A steel piston, 17.4 mm across, must never touch its hard-anodised 18 mm bore, although the rack on it pushes sideways. This part sits in a groove of 15.92 mm diameter and 2.65 mm width near each end of the piston and carries that thrust: 28 N on average at 6 bar, and at most 102 N at 10 bar. It slides 53.4 mm a cycle in grease, for 5 million cycles at 6 bar, between 5 and 60 °C. The piston is one piece, so the ring has to go on over its full diameter. Each product uses four, which makes 120,000 a year.

Carbon-filled PTFE slides well on anodised aluminium and comes as tape. A strip 1 mm thick and 2.5 wide is cut to length with slanted ends and wrapped warm round a mandrel. Being open, it springs over the piston into its groove.

Wrapped on 15.92 mm it measures 17.92 outside, 0.08 under the bore. It stands 0.26 mm proud of the piston, and that is the depth it may wear. The peak pressure is 102 / (2.5 × 18) = 2.3 N/mm². At the mean of 0.62 N/mm² and an assumed 10⁻⁶ mm³/N m, 0.26 mm lasts about 8 million cycles, still to be tested.

The 1.5 mm gap at the joint leaves room for growth with heat, about 0.2 mm over 40 K.

The part in CadQuery (millimetres):

```python
"""Guide ring. Tape wrapped into its groove, with a slanted joint."""

import cadquery as cq

GUIDE_ROOT_D = 15.92
GUIDE_T, GUIDE_W, GUIDE_JOINT, GUIDE_SLANT = 1, 2.5, 1.5, 30

joint = (
    cq.Workplane("XY")
    .box(GUIDE_ROOT_D / 2, GUIDE_JOINT, 2 * GUIDE_W)
    .rotate((0, 0, 0), (1, 0, 0), -GUIDE_SLANT)
    .translate((-GUIDE_ROOT_D / 2, 0, 0))
)

guide = (
    cq.Workplane("XY")
    .cylinder(GUIDE_W, GUIDE_ROOT_D / 2 + GUIDE_T)
    .faces(">Z")
    .workplane()
    .hole(GUIDE_ROOT_D)
    .cut(joint)
)

result = guide
```
